We want the anticlockwise propeller, seen from above, for a 93 g quadcopter. Zero is the top face of the collar that it rests on, up positive.

The steel shaft is 1.4 mm across, knurled, and ends 4.5 mm above zero. The collar is 3.8 mm across, chamfered to 2.7 mm at the top, so that a fork can lift the propeller. Owners replace it at home.

The neighbouring rotor's axis is 82 mm away, with an equal propeller; keep at least 5 mm between the discs. A boss on the motor housing reaches 0.8 mm above zero, between 4.4 and 10.2 mm from the axis. The whole should stay within 7 mm above zero.

It must lift 26 g at about 10,700 rpm for 2 mN m, and runs up to 13,500 rpm. It will hit furniture and floors. Annual need: 200,000.

It will strike things, so it should bend and spring back. I mould it in polypropylene, with two blades and a span of 75.3 mm, which leaves 6.7 mm to the next disc.

At 26 g the air passes the disc at about 4.9 m/s. Three quarters of the way out the blade moves at 32 m/s, so the air arrives at about 9°. The blade is set at some 17° there. Nearer the hub it moves more slowly and the air comes in more steeply, so it twists from 24° near the root to 14° by the tip. The chord is greatest near the root, about 12.4 mm. The edges are 0.7 mm thick, measured upright; square to the blade, the trailing edge is about 0.6 mm, which polypropylene still fills.

The blades grow from the top of a hub 6.4 mm high, which carries them over the boss. The bore is 1.38 mm, only 0.02 mm tight, so it can be changed by hand. The hub's foot is 4.4 mm across and overhangs the collar's chamfer, where the fork lifts.

The clockwise propeller fits the same shaft. On the wrong shaft this one would push down and tip the craft over, and without a mark an owner could hardly tell the two apart. So a letter B, 2 mm tall and raised 0.2 mm, stands on top of both blades, 8 mm from the axis; one on each keeps the propeller in balance. I ask the designer of the upper shell for the same letter, in the same size, on the flat top of the two arms whose rotors turn anticlockwise, rear left and front right, so that the owner sees where it goes. The clockwise propeller is the mirror image of this one; I ask its designer to leave the B out when mirroring it.

CAD program (CadQuery, mm):

```python
"""Propeller B, the anticlockwise one. The brief's zero, the collar's top face, is at z = 39 (SPACER_TOP)."""

import math
import cadquery as cq

DRAFT = 1.0
SHAFT_Z = 9
SHAFT_L = 34.5
SHAFT_TIP_D = 1.4
HAND_PRESS = 0.02
SPACER_TOP = 39
HUB_R, HUB_RING_R, HUB_TOP, HUB_RECESS_R = 2.2, 2.45, 45.4, 1.5
BLADE = [(0, 3.4, 44.3, -3.4, 44.3, 1.3, 0), (3.5, 3.3, 44.6, -3.3, 43.5, 1.3, 0.1), (5.5, 3.4, 44.8, -3.9, 42.7, 1.2, 0.3), (9.8, 3.7, 44.9, -7.7, 39.9, 1.1, 0.8),
         (12, 3.8, 44.9, -7.6, 40, 1.05, 0.8), (20, 3.9, 44.9, -6.8, 41, 1, 0.7), (30, 3.6, 44.9, -5.6, 42.2, 0.9, 0.55), (35.5, 3.3, 45, -4.9, 42.9, 0.9, 0.45), (36.9, 2.7, 44.9, -4.5, 43.1, 0.85, 0.35), (37.5, 1.5, 44.7, -3.5, 43.4, 0.8, 0.2)]
BLADE_EDGE = 0.7  # measured upright; about 0.6 square to the blade at the trailing edge
LETTER = [(-1, 0.75), (-1, -0.45), (-0.7, -0.75), (-0.3, -0.75), (0, -0.6), (0.3, -0.75), (0.7, -0.75), (1, -0.45), (1, 0.75)]  # outline of the B that tells it from the clockwise propeller, its foot toward the hub
LETTER_AT, LETTER_RAISED = 8, 0.2


def blend(rows, count):
    """Rows at even steps, on smooth curves through the given ones that never overshoot them."""
    steps = [math.hypot(b[0] - a[0], max(abs(v - u) for u, v in zip(a[1:], b[1:]))) for a, b in zip(rows, rows[1:])]
    rates = [[(v - u) / h for u, v in zip(a, b)] for a, b, h in zip(rows, rows[1:], steps)]
    slopes = [rates[0], *([2 * p * q / (p + q) if p * q > 0 else 0 for p, q in zip(a, b)] for a, b in zip(rates, rates[1:])), rates[-1]]
    out = []
    for i in range(count):
        s, k = i * sum(steps) / (count - 1), 0
        while k < len(steps) - 1 and s > steps[k]:
            s, k = s - steps[k], k + 1
        t, h = s / steps[k], steps[k]
        out.append([(1 + 2 * t) * (1 - t) ** 2 * a + t * (1 - t) ** 2 * h * p + t * t * (3 - 2 * t) * b + t * t * (t - 1) * h * q for a, b, p, q in zip(rows[k], rows[k + 1], slopes[k], slopes[k + 1])])
    return out


def taper(length, draft=DRAFT):
    return abs(length) * math.tan(math.radians(draft))


def post(r, z0, z1, draft=DRAFT):
    """A round post or core pin of radius r at z0 that narrows toward z1."""
    cone = cq.Solid.makeCone(r, r - taper(z1 - z0, draft), abs(z1 - z0), cq.Vector(0, 0, z0), cq.Vector(0, 0, math.copysign(1, z1 - z0)))
    return cq.Workplane(obj=cone)


def pressed_bore(shaft, z0, z1, tight):
    """A bore that grips a shaft, with a lead-in at z0."""
    r = (shaft - tight) / 2
    return (
        cq.Workplane("XZ")
        .polyline([(0, z0), (r + 0.15, z0), (r, z0 + 0.3), (r, z1), (0, z1)])
        .close()
        .revolve(360, (0, 0, 0), (0, 1, 0))
    )


def blade_rows():
    """Both blades of propeller B from tip to tip, each row from its +y edge to its -y edge."""
    other = [(-x, -ty, tz, -ly, lz, thick, camber) for x, ly, lz, ty, tz, thick, camber in BLADE[:0:-1]]
    return blend(other + BLADE, 61)


def blade_wire(x, y0, z0, y1, z1, thick, camber):
    top, under = ([cq.Vector(x, y0, z0 + s * BLADE_EDGE / 2), cq.Vector(x, (y0 + y1) / 2, (z0 + z1) / 2 + 2 * camber + s * (thick - BLADE_EDGE / 2)), cq.Vector(x, y1, z1 + s * BLADE_EDGE / 2)] for s in (1, -1))
    return cq.Wire.assembleEdges([cq.Edge.makeBezier(top), cq.Edge.makeLine(top[2], under[2]), cq.Edge.makeBezier(under[::-1]), cq.Edge.makeLine(under[0], top[0])])


def blade_letter(blades):
    """The letter B on the +x blade, raised evenly above its top."""
    return (
        cq.Workplane("XY", origin=(LETTER_AT, 0, 0))
        .polyline(LETTER)
        .close()
        .rarray(0.825, 1, 2, 1)
        .rect(0.475, 0.8)  # its two eyes
        .extrude(HUB_TOP)
        .intersect(blades.translate((0, 0, LETTER_RAISED)))
    )


def hub_recess():
    return post(HUB_RECESS_R, HUB_TOP + 1, SHAFT_Z + SHAFT_L - 0.1)


def make_propeller_b():
    blades = cq.Workplane(obj=cq.Solid.makeLoft([blade_wire(*row) for row in blade_rows()]))
    letter = blade_letter(blades)
    return (
        post(HUB_RING_R, BLADE[0][2], HUB_TOP, 2)
        .edges(">Z")
        .fillet(0.2)
        .union(post(HUB_R + 0.08, BLADE[0][2], SPACER_TOP))
        .union(blades)
        .union(letter)
        .union(letter.rotate((0, 0, 0), (0, 0, 1), 180))  # one on each blade, for balance
        .cut(hub_recess())
        .cut(pressed_bore(SHAFT_TIP_D, SPACER_TOP, HUB_TOP, HAND_PRESS))
    )


result = make_propeller_b()
```
